A plastic skirt closes each end of a mobile robot near the floor and needs a firm bracket on the frame's steel end wall. That wall is 178.7 mm wide and its top is 191 mm above the ground; the skirt's flat inner face stands 37.75 mm in front of it and is held by two M4 screws, 112 mm to each side of the middle and 172.5 mm up. Shoes and trolleys hit the skirt with up to 200 N, floors are mopped daily, and 200 brackets a year are wanted.

The screws lie 22.7 mm beyond the edges of the wall, so the bracket has to reach past its own weld. A plain angle does this: 250 mm long, laser cut from 1.9 mm mild steel with one bend, and welded to the wall.

Its flat leg is 37.75 mm deep and lies level at 183 mm, within the height of the wall. Its lip turns down 18 mm against the skirt's inner face and carries two M4 clinch nuts, so the skirt comes off from outside with one key.

With the whole 200 N at one screw, the overhang sees 200 x 22.7 = 4,540 N mm. The level leg takes this on edge, with a section modulus of 1.9 x 37.75² / 6 = 451 mm³, so this bending gives only 10 MPa. The screw lies 9.55 mm below the middle of that leg's thickness, so the push also bends the lip and twists the overhang, with 200 x 9.55 = 1,910 N mm. If only the 26 mm of lip around the screw take it, their section modulus is 26 x 1.9² / 6 = 15.6 mm³ and the stress 122 MPa. The twist puts 3 x 1,910 / (53.9 x 1.9²) = 29 MPa of shear on the angle where the weld ends. Mild steel yields at about 235 MPa, or 135 MPa in shear, so the angle holds. Powder coating with the frame keeps mop water off the steel.

CAD program (build123d, mm):

```python
"""End shelf. It faces +y: the end wall's outer face is at y = FRAME_X, its middle at x = 0, and the ground at z = 0."""

import math
from build123d import *

THIN = 1.9
CLINCH = {3: (4.2, 6.3, 1.5), 4: (5.4, 7.9, 2), 6: (8.7, 11, 4)}  # clinch nuts: shank, body, height
FRAME_X = 380
SHELF_Z, SHELF_LIP, END_SHELF_L = 183, 18, 250
BAND_X = 420
SKIRT_T = 2.25
SKIRT_SCREW_Z = 172.5
END_SCREWS = (-112, 112)
X, Y, Z = Vector(1, 0, 0), Vector(0, 1, 0), Vector(0, 0, 1)
UP = (Align.CENTER, Align.CENTER, Align.MIN)


def at(point, way=Z, across=None):
    """A place whose z points along way."""
    way = Vector(way)
    return Location(Plane(Vector(point), across or (X if abs(way.X) < 0.5 else Y), way))


def outline(corners):
    """A face through (x, y) corners; a third number rounds that corner."""
    points, cuts, edges = [Vector(c[0], c[1]) for c in corners], [], []
    for k, corner in enumerate(corners):
        p, r = points[k], corner[2] if len(corner) > 2 else 0
        a, b = (points[k - 1] - p).normalized(), (points[(k + 1) % len(points)] - p).normalized()
        half = math.radians(a.get_angle(b)) / 2
        cuts.append((p + a * (r / math.tan(half)), p + (a + b).normalized() * (r / math.sin(half) - r) if r else None, p + b * (r / math.tan(half))))
    for (a, middle, b), following in zip(cuts, cuts[1:] + cuts[:1]):
        if middle is not None:
            edges.append(Edge.make_three_point_arc(a, middle, b))
        if (following[0] - b).length > 1e-6:
            edges.append(Edge.make_line(b, following[0]))
    face = Face(Wire(edges))
    return face if face.normal_at().Z > 0 else -face


def bent(points, t):
    """The section of a bent sheet: the points follow one face, and the metal lies to their left."""
    points = [Vector(p) for p in points]
    ways = [(b - a).normalized() for a, b in zip(points, points[1:])]
    lefts = [Vector(-w.Y, w.X) for w in ways]
    near, far = [(points[0], 0)], [(points[0] + lefts[0] * t, 0)]
    for p, u, v in zip(points[1:], lefts, lefts[1:]):
        outside = u.cross(v).Z > 0
        near.append((p, 2 * t if outside else t))
        far.append((p + (u + v) * (t / (1 + u.dot(v))), t if outside else 2 * t))
    ends = [(points[-1], 0), (points[-1] + lefts[-1] * t, 0)]
    return outline([(p.X, p.Y, r) for p, r in near + ends + far[::-1]])


def holes(d, points, way=Z, depth=None):
    """Holes through a sheet at these points, or blind ones of this depth along way."""
    with Locations(*[at(p, way) for p in points]):
        Cylinder(d / 2, depth or 30, align=UP if depth else Align.CENTER, mode=Mode.SUBTRACT)


root = FRAME_X
band = BAND_X
length = END_SHELF_L
screws = END_SCREWS

y = band - SKIRT_T
with BuildPart() as shelf:
    with BuildSketch(Plane.YZ):
        add(bent([(y, SHELF_Z - SHELF_LIP), (y, SHELF_Z), (root, SHELF_Z)], THIN))
    extrude(amount=length / 2, both=True)
    holes(CLINCH[4][0], [(x, y, SKIRT_SCREW_Z) for x in screws], Y)

result = shelf.part
```
